- Backs two hinges on the outside of a swinging box's end wall. Datum: the wall's outer face (outward), the box's front (depth), its underside (height).
- Wall: 1.2 mm sheet, 260 high, 85 deep. Cable openings at depth 22 to 66, heights 13 to 73, 87 to 137 and 155 to 245, corners 8 mm in radius. They must stay free.
- Hinges: axis 15 mm out; the leaf's seat lies 12.5 mm inward of the axis. M4 screws at depth 76, heights 16, 44, 216 and 244, run on into a threaded plate inside.
- A cable bracket with a 28 × 14 mm foot is welded on at height 146, depth 30 to 58.
- The filled box weighs about 8 kg, its centre 355 mm from the axis.
- This part may not stand out beyond the knuckles, at 23.5 mm.
- Make 200 a year.

Hanging open, the box pulls on one hinge and pushes on the other: 78 N × 355 / 200 is about 140 N each. A strip over the full height spreads that force along the wall.

The hinge's geometry sets its thickness: 15 less 12.5 leaves 2.5 mm. I cut it from 304 by laser, openings and 4.5 mm screw holes included, and spot-weld it to the wall. It runs from depth 12 to 83, under most of each leaf.

The cable openings leave only a 10 mm strip at the front. There I fold the edge outward, 14 mm from the wall, which stiffens that strip and stays inside the knuckles' reach. Between the two upper openings an 18 mm bridge remains, wide enough for the bracket's foot.

The model, in FreeCAD:

```python
"""Hinge stile."""

import math

import FreeCAD as App
import Part
from FreeCAD import Vector

UP = Vector(0, 0, 1)
RIGHT = Vector(1, 0, 0)


def pair(half, centre=0):
    return (centre - half, centre + half)


CLEAR = {2: 2.2, 3: 3.4, 4: 4.5, 5: 5.5, 6: 6.6}
FLOOR = 5  # the box's underside, so every z here is 5 more than the brief's height
BOX_H = 260
BOX_D = 85
BOX_TOP = FLOOR + BOX_H
BOX_WINDOWS, BOX_WINDOW_Y, BOX_WINDOW_R = ((18, 78), (92, 142), (160, 250)), (22, 66), 8  # on the hinge side
STILE_T, STILE_Y, STILE_REACH = 2.5, 12, 14
HINGE_Z = (35, 235)
HINGE_BOX_Y = 76
HINGE_SCREW = 14


def folded(y_end, y_bend, reach, t, span):
    """Angle of sheet of thickness t, bent at an inside radius of t."""
    low, high = span
    bend = Vector(2 * t, y_bend + 2 * t, low)  # centre of both bend radii
    diagonal = Vector(-math.sqrt(0.5), -math.sqrt(0.5), 0)
    outer = [Vector(0, bend.y, low), bend + diagonal * (2 * t), Vector(bend.x, y_bend, low)]
    inner = [Vector(bend.x, y_bend + t, low), bend + diagonal * t, Vector(t, bend.y, low)]
    edges = [
        Part.makePolygon([Vector(t, y_end, low), Vector(0, y_end, low), outer[0]]).Edges,
        [Part.Arc(*outer).toShape()],
        Part.makePolygon([outer[2], Vector(reach, y_bend, low), Vector(reach, y_bend + t, low), inner[0]]).Edges,
        [Part.Arc(*inner).toShape()],
        [Part.makeLine(inner[2], Vector(t, y_end, low))],
    ]
    profile = Part.Wire([e for group in edges for e in group])
    return Part.Face(profile).extrude(UP * (high - low))


def slab(y, z, radius, span):
    """A rectangle with round corners, extruded along X."""
    length = span[1] - span[0]
    box = Part.makeBox(length, y[1] - y[0], z[1] - z[0], Vector(span[0], y[0], z[0]))
    corners = [e for e in box.Edges if e.BoundBox.YLength < 0.01 and e.BoundBox.ZLength < 0.01]
    return box.makeFillet(radius, corners)


def hinge_screws(x, y):
    return [Vector(x, y, z) for middle in HINGE_Z for z in pair(HINGE_SCREW, middle)]


def hinge_side_openings(span):
    return [slab(BOX_WINDOW_Y, window, BOX_WINDOW_R, span) for window in BOX_WINDOWS]


stile = folded(BOX_D - 2, STILE_Y, STILE_REACH, STILE_T, (FLOOR, BOX_TOP))
openings = hinge_side_openings((0, STILE_T))
holes = [Part.makeCylinder(CLEAR[4] / 2, STILE_T, p, RIGHT) for p in hinge_screws(0, HINGE_BOX_Y)]

result = stile.cut(openings + holes)
Part.show(result)
```
